We need the dry hull section behind the flooded nose of a 200 mm underwater vehicle, 12 a year. Datum is its aft seam, x forward, in mm.

Aft, it enters a socket 42 deep: 188 bore for 18, then 186 for sealing, with twelve M5 screws at x = -11. A 15 kg equipment rack hangs on its aft end by four M4 screws on a 172 circle. Forward, the nose shell (188 bore) covers 22 beyond x = 338, with twelve M5 screws at x = 349. A sealed bulkhead, 156 across and 22 thick, has its aft face at x = 295; an M160 x 2 ring holds it.

Also fitted: a log on the keel at x = 41, 66 across with a 40 body; a 16 depth sensor on top at x = 224, with a seat inside the wall held by four countersunk M3 sealing screws on a 40 circle; M14 x 1 fittings to port at x = 27 and 67; and a 20 magnetic key at x = 47, 35° above port, which works a switch inside. Proof pressure is 40 bar.

Both end joints and the bulkhead's seat are round about one axis, so I turn the section from thick 6061-T6 tube, then mill the seats and drill the holes.

Between the log and the bulkhead the wall is 5 mm: 4 MPa x 100 / 5 = 80 MPa at proof pressure. The aft part keeps a 164 mm bore up to x = 83, an 18 mm wall. There the log gets a flat seat with blind screw holes, and the M14 fittings get 12 mm of thread. The key's pocket stops 6 mm short of the bore, so the magnet works through closed metal.

The aft spigot carries two O-rings, with its blind M5 holes on their wet side. Its sealing land is 2 mm smaller than the front part, so the rings pass the socket's screw holes without being cut.

The sea pushes the bulkhead aft with 76 kN at proof pressure. A ledge from 136 to 156 mm, less the chamfers, takes that at about 20 MPa, so the threaded ring carries none of it.

CAD program (FreeCAD, mm):

```python
"""Forward section. Here x runs forward from the vehicle's tail tip, so the aft seam, the brief's datum, lies at x = 1641. Port is +y, up is +z."""

import math
import FreeCAD as App
import Part
from FreeCAD import Vector

FORE = (1, 0, 0)
AFT = (-1, 0, 0)
UP = (0, 0, 1)
DOWN = (0, 0, -1)
PITCH = {3: 0.5, 4: 0.7, 5: 0.8, 8: 1.25}  # ISO 261 coarse
CLEARANCE = {3: 3.4, 4: 4.5, 5: 5.5, 8: 9, 10: 11, 24: 26}  # ISO 273 medium
SUNK_HEAD = {3: 6.72, 4: 8.96, 5: 11.2}  # ISO 10642
SUNK = 0.2  # countersunk heads lie this far under the skin
GROOVE_WIDTH = {1: 1.4, 1.5: 2, 2: 2.7, 2.5: 3.4, 3.5: 4.8}  # ISO 3601 housings, by cord
SQUEEZED = 0.8  # groove depth over cord
PIN_GRIP = 0.02  # a pressed pin's hole is reamed this much under size
DRILL_POINT = math.tan(math.radians(90 - 118 / 2))


class Drilled:
    def __init__(self, at, along, d, depth, tap=0, tap_depth=0, sink=0):
        self.at = at
        self.along = along
        self.d = d
        self.depth = depth  # of the full diameter
        self.tap = tap
        self.tap_depth = tap_depth
        self.sink = sink


def tapped(at, along, m, engaged):
    """A tapped hole for a screw that enters by `engaged`."""
    return Drilled(at, along, m - PITCH[m], engaged + 3.4 * PITCH[m], m, engaged + 1.7 * PITCH[m])


def tapped_through(at, along, m, wall):
    return Drilled(at, along, m - PITCH[m], wall + 4 * PITCH[m], m, wall + 2.2 * PITCH[m])


def clear(at, along, m, wall, sunk=False):
    return Drilled(at, along, CLEARANCE[m], wall + 1, sink=(SUNK_HEAD[m] + 2 * SUNK) * sunk)


def rolled(point, angle):
    """The point turned about the hull axis; 90 degrees take the top to starboard."""
    x, y, z = point
    sin, cos = math.sin(math.radians(angle)), math.cos(math.radians(angle))
    return x, y * cos - z * sin, y * sin + z * cos


def radial(x, r, angle):
    """Mouth and direction of a hole that points at the hull axis."""
    return rolled((x, 0, r), angle), rolled(DOWN, angle)


def circle(r, count, first=0):
    return [(r * math.cos(a := math.radians(first + 360 * k / count)), r * math.sin(a)) for k in range(count)]


def rise(r, y):
    """Height of a circle of radius r at y from its middle."""
    return math.sqrt(r * r - y * y)


def groove(middle, d, cord):
    """An O-ring groove (from, to, root diameter) that seals on diameter d."""
    return middle - GROOVE_WIDTH[cord] / 2, middle + GROOVE_WIDTH[cord] / 2, d - 2 * SQUEEZED * cord


HULL_D = 200
HULL_R = HULL_D / 2
BORE_D = 190  # 5 mm wall for 40 bar, twice the pressure at the rated depth of 200 m
RING_C, RING_D = 1630, 1990  # rings of radial screws
RING_ANGLES = range(15, 360, 30)
RING_SCREW_M, RING_SCREW_L = 5, 12
SCREW_SET = 11  # from seam to screws
SEAM_C = RING_C + SCREW_SET
SEAM_D = RING_D - SCREW_SET
SPIGOT_D, SPIGOT_L, SPIGOT_BORE = 188, 40, 164  # spigots, sockets and seal lands are anodised
SEAL_STEP = 2  # the seal land is this much smaller, so that the O-rings clear the screw holes
HULL_CORD, SPIGOT_RINGS = 3.5, (23.5, 31.5)
JOINT_PIN_ANGLE, JOINT_PIN_SET, JOINT_PIN_D, JOINT_PIN_L = 180, 7, 4, 10  # a dowel in each spigot lets the sections go together one way only


def spigot(seam, way, d):
    land = d - SEAL_STEP - 0.2
    return [(seam + way * s, across) for s, across in ((0, d - 0.2), (16.5, d - 0.2), (17.5, land), (SPIGOT_L - 3, land), (SPIGOT_L, land - 2.2))][::way]


def spigot_grooves(seam, way, d):
    return [groove(seam + way * s, d - SEAL_STEP, HULL_CORD) for s in SPIGOT_RINGS]


def ring_taps(x):
    """Blind, and on the wet side of the O-rings."""
    return [tapped(*radial(x, SPIGOT_D / 2, a), RING_SCREW_M, RING_SCREW_L + SUNK - HULL_R + SPIGOT_D / 2) for a in RING_ANGLES]


def joint_pin_hole(seam, way, depth=JOINT_PIN_L / 2 + 2):
    return Drilled(*radial(seam + way * JOINT_PIN_SET, SPIGOT_D / 2, JOINT_PIN_ANGLE), JOINT_PIN_D - PIN_GRIP, depth)


JOINT_PIN_HOLE = joint_pin_hole(SEAM_C, -1)
NOSE_PIN_HOLE = joint_pin_hole(SEAM_D, 1, depth=JOINT_PIN_L)
BOND_ANGLE = 45
BOND_SCREW_L = 6
BOND_LUG_T = 0.8


def bond_tap(x, r, way):
    return tapped(rolled((x, 0, r), BOND_ANGLE), way, 3, BOND_SCREW_L - BOND_LUG_T)


FRONT_BULKHEAD_X = 1936
BULKHEAD_D = 156
BULKHEAD_T = 22
LEDGE_D, LEDGE_T, DOWEL_R = 136, 10, 72
COLLAR_M = 160
COLLAR_T = 14
COLLAR_NOSE = 4
COLLAR_END = BULKHEAD_T + COLLAR_T
PORT_M, PORT_PITCH = 14, 1


def bulkhead_seat(x):
    """Ledge, sealing bore, lead-in, thread relief and collar thread."""
    relief = COLLAR_M + 0.4
    return [(x - LEDGE_T, LEDGE_D, 1), (x, LEDGE_D, 0.5), (x, BULKHEAD_D), (x + 19, BULKHEAD_D), (x + BULKHEAD_T, BULKHEAD_D + 2), (x + BULKHEAD_T, relief),
            (x + BULKHEAD_T + COLLAR_NOSE, relief), (x + BULKHEAD_T + COLLAR_NOSE, COLLAR_M), (x + COLLAR_END, COLLAR_M)]


def dowel_seat(x):
    return Drilled((x, 0, DOWEL_R), AFT, 3 - PIN_GRIP, 6)


DEPTH_X, DEPTH_HEAD_D, DEPTH_SCREWS = 1865, 16, circle(20, 4)
DEPTH_BORE = Drilled(*radial(DEPTH_X, HULL_R, 0), DEPTH_HEAD_D, 9, sink=DEPTH_HEAD_D + 2)
LOG_X = 1682
LOG_D = 66
LOG_FACE = 91
LOG_BODY_D = 40
LOG_SCREWS = circle(28, 4, 45)
LOG_LAND_TO, LOG_FLANGE = LOG_X + 42, 2  # the hull is left thick round the log
SERVICE_X, SERVICE_ANGLE, SERVICE_FACE, SERVICE_SPOT_D = 1688, 270, 94, 30
SERVICE_PORTS = (SERVICE_X - 20, SERVICE_X + 20)
COVER_SCREWS, COVER_SCREW_Z = [(0, -21), (0, 21)], 105
RUN_KEY_ANGLE = 305
RUN_KEY_D = 20
RUN_KEY_FLOOR = 88
RUN_KEY_POCKET = [(RUN_KEY_FLOOR, RUN_KEY_D), (HULL_R - 2.5, RUN_KEY_D), (HULL_R + 1, RUN_KEY_D + 7 * math.tan(math.radians(30)))]


def skin_holes(x, spots, m, bore):
    """Countersunk radial holes for the screws of a seat inside the hull."""
    return [clear(*radial(x + u, HULL_R, -math.degrees(math.asin(v / HULL_R))), m, HULL_R - bore / 2, sunk=True) for u, v in spots]


def hull_taps(x, spots, m, tip, roll=0, face=None):
    """Blind holes for the parallel screws of a fitting, whose tips reach down to `tip`."""
    return [tapped(rolled((x + u, v, top := face or rise(HULL_R, v)), roll), rolled(DOWN, roll), m, top - tip) for u, v in spots]


DEPTH_HOLES = skin_holes(DEPTH_X, DEPTH_SCREWS, 3, BORE_D)
LOG_TAPS = hull_taps(LOG_X, LOG_SCREWS, 3, LOG_FACE + LOG_FLANGE - 8, 180, LOG_FACE)
SERVICE_HOLES = [*(Drilled(*radial(x, SERVICE_FACE, SERVICE_ANGLE), PORT_M - PORT_PITCH, 17, PORT_M, 15) for x in SERVICE_PORTS),
                 *hull_taps(SERVICE_X, COVER_SCREWS, 4, COVER_SCREW_Z - 16, SERVICE_ANGLE)]
RACK_PLATE_SCREWS = circle(86, 4, 45)
FORWARD_BOND = bond_tap(FRONT_BULKHEAD_X - LEDGE_T, 73, FORE)
NOSE_SPIGOT_TO, NOSE_SPIGOT_BORE = SEAM_D + 2 * SCREW_SET, 174
FORWARD_OUT = [*spigot(SEAM_C, -1, SPIGOT_D), (SEAM_C, HULL_D, 0.3), (SEAM_D, HULL_D, 0.3), (SEAM_D, SPIGOT_D - 0.6), (NOSE_SPIGOT_TO, SPIGOT_D - 0.6, 1)]
FORWARD_IN = [(SEAM_C - SPIGOT_L, SPIGOT_BORE, 0.5), (LOG_LAND_TO, SPIGOT_BORE), (LOG_LAND_TO + 13, BORE_D), (FRONT_BULKHEAD_X - LEDGE_T, BORE_D, 4), *bulkhead_seat(FRONT_BULKHEAD_X),
              (FRONT_BULKHEAD_X + COLLAR_END, NOSE_SPIGOT_BORE), (NOSE_SPIGOT_TO, NOSE_SPIGOT_BORE, 1)]
FORWARD_HOLES = [*ring_taps(RING_C), *(tapped_through(*radial(RING_D, SPIGOT_D / 2, a), RING_SCREW_M, (SPIGOT_D - NOSE_SPIGOT_BORE) / 2) for a in RING_ANGLES), *DEPTH_HOLES, DEPTH_BORE, *LOG_TAPS,
                 *(tapped((SEAM_C - SPIGOT_L, y, z), FORE, 4, 6) for y, z in RACK_PLATE_SCREWS), dowel_seat(FRONT_BULKHEAD_X), *SERVICE_HOLES, JOINT_PIN_HOLE, NOSE_PIN_HOLE, FORWARD_BOND]


def contour(points, bore=False):
    """The corners of a turned contour, with its chamfers drawn in."""
    marks = [(Vector(p[0], p[1] / 2, 0), p[2] if len(p) > 2 else 0) for p in points]
    face = Vector(0, 1 if bore else -1, 0)
    line = []
    for k, (at, size) in enumerate(marks):
        if size:
            ways = [(marks[n][0] - at).normalize() if 0 <= n < len(marks) else face for n in (k - 1, k + 1)]
            line += [at + way * size for way in ways]
        else:
            line.append(at)
    return line


def turned(outside, inside=()):
    """A piece turned about the x axis; without a bore its half section is closed along the axis."""
    rim = contour(outside)
    if inside:
        rim += contour(inside, bore=True)[::-1]
    else:
        rim += [Vector(rim[-1].x, 0, 0), Vector(rim[0].x, 0, 0)]
    rim.append(rim[0])
    corners = [rim[0]] + [b for a, b in zip(rim, rim[1:]) if a.distanceToPoint(b) > 1e-6]
    return Part.Face(Part.makePolygon(corners)).revolve(Vector(0, 0, 0), Vector(*FORE), 360)


def aimed(shape, at, along):
    """Moves a piece turned about x to `at`, with its axis along `along`."""
    turn = App.Rotation(Vector(*FORE), Vector(*along)) * App.Rotation(Vector(*FORE), 30)
    shape.Placement = App.Placement(Vector(*at), turn)
    return shape


def drill(holes):
    """Cutters for holes as drills leave them, with their points, threads and countersinks."""
    cutters = []
    for hole in holes:
        mouth = [(-0.8, hole.sink + 1.6), ((hole.sink - hole.d) / 2, hole.d)] if hole.sink else [(-1, hole.tap or hole.d)]
        thread = [(hole.tap_depth, hole.tap), (hole.tap_depth, hole.d)] if hole.tap else []
        shape = turned([*mouth, *thread, (hole.depth, hole.d), (hole.depth + hole.d / 2 * DRILL_POINT, 0)])
        cutters.append(aimed(shape, hole.at, hole.along))
    return cutters


def bore(start, way, d, length):
    """The cutter of a flat-bottomed bore."""
    return Part.makeCylinder(d / 2, length, Vector(*start), Vector(*way))


section = turned(FORWARD_OUT, FORWARD_IN)
for start, end, d in spigot_grooves(SEAM_C, -1, SPIGOT_D):
    section = section.cut(turned([(start, d + 12), (end, d + 12)], [(start, d), (end, d)]))
section = section.cut(bore((LOG_X, 0, -LOG_FACE), DOWN, LOG_D + 1, HULL_R + 1 - LOG_FACE))
section = section.cut(bore((LOG_X, 0, -LOG_FACE), UP, LOG_BODY_D + 0.2, 20))
for x in SERVICE_PORTS:
    section = section.cut(bore(*radial(x, HULL_R + 1, SERVICE_ANGLE), SERVICE_SPOT_D, HULL_R + 1 - SERVICE_FACE))
section = section.cut(aimed(turned(RUN_KEY_POCKET), (SERVICE_X, 0, 0), rolled(UP, RUN_KEY_ANGLE)))
section = section.cut(drill(FORWARD_HOLES))

result = section.removeSplitter()
Part.show(result)
```
